The user opens and closes the aperture iris in a microscope condenser with a small lever, which this part provides.

Datum: the condenser's axis and, for height, the axis of the threaded hole.

- Iris ring: 59.6 mm across, with a radial M2.5 hole 4.8 mm deep.
- The cap round it has an outside radius of 39 mm and a slot from 1.8 mm below to 2.2 mm above the hole's axis. The lever is fitted from outside, through this slot.
- It swings 45 degrees each way until it meets the slot's ends, at a radius of about 30 mm.
- Turning the iris takes under 1 N, but a finger may push on with 10 N at the tip after the stop.
- To be felt and gripped without looking.
- Dark, and wiped with ethanol.
- Quantity: 2,000 a year.

The lever is a stepped pin, turned from brass C360 in one chucking and painted black.

A 4.5 mm long M2.5 end screws into the ring until the shoulder behind it seats on the ring's outside, so the lever tightens against metal and not on the end of its thread.

The neck is 3.2 mm across and 10 mm long. It clears the slot by 0.2 mm below and 0.6 mm above, and it is the neck, not the thread, that meets the stop. Pushed with 10 N at the tip, 22 mm further out, it sees 220 N mm / (π x 3.2³ / 32) = 68 MPa. The weak spot is the thread's relief under the shoulder, 1.87 mm across: without help from the shoulder it would see 340 MPa, enough to bend it, so this push is to be tested.

The grip starts 0.8 mm outside the cap. It is 12 mm long and 4.5 mm across, enough for a fingertip, with chamfered ends.

The model, in build123d:

```python
"""Iris lever. Its axis is z, outward; z = 0 is the inner end of the grip, 39.8 mm from the condenser's axis."""

from build123d import *

CUT = Mode.SUBTRACT
PITCH = {2: 0.4, 2.5: 0.45, 3: 0.5, 4: 0.7, 5: 0.8, 6: 1}


def aim(at, along, across=None):
    return Plane(origin=at, x_dir=across, z_dir=along).location


def outline(points):
    """A face through (x, y); a third number rounds that corner, or chamfers it if negative."""
    anticlockwise = sum(a[0] * b[1] - a[1] * b[0] for a, b in zip(points, points[1:] + points[:1])) > 0
    with BuildSketch() as sketch:
        Polygon(*[p[:2] for p in (points if anticlockwise else points[::-1])], align=None)
        for x, y, size in (p for p in points if len(p) > 2):
            corner = sketch.vertices().sort_by_distance((x, y))[0]
            fillet(corner, size) if size > 0 else chamfer(corner, -size)
    return sketch.face()


def turned(profile, mode=Mode.ADD):
    revolve(Plane.XZ * outline(profile), Axis.Z, mode=mode)


def stud(d, pitch, tip, shoulder):
    """Profile of an outside thread, from its chamfered tip to the relief at its shoulder."""
    way, root = (1 if shoulder > tip else -1), d / 2 - 0.7 * pitch
    relief = shoulder - way * 2 * pitch
    return [(root, tip), (d / 2, tip + way * 0.7 * pitch), (d / 2, relief), (root, relief), (root, shoulder)]


def drill(table):
    cutters = []
    for hole in table:
        r, depth, sink, size = hole["d"] / 2, hole["depth"], hole.get("countersink", 0) / 2, hole.get("tap", hole.get("ream", 0)) / 2
        end = hole.get("tap_depth", depth - 0.5)
        mouth = [(sink, 0), (r, sink - r)] if sink else [(size, 0), (size, end), (r, end)] if size else [(r, 0)]
        section = [(0, -1), (mouth[0][0], -1), *mouth, (r, depth), (0, depth + 0.6 * r)]
        cutters.append(aim(hole["at"], hole["along"]) * Solid.revolve(Plane.XZ * outline(section), 360, Axis.Z))
    if cutters:
        add(cutters, mode=CUT)


profile = [(0, -14.5), *stud(2.5, PITCH[2.5], -14.5, -10), (1.6, -10), (1.6, 0), (2.25, 0, -0.4), (2.25, 12, -0.6), (0, 12)]
table = ()

with BuildPart() as piece:
    turned(profile)
    drill(table)

result = piece.part
```
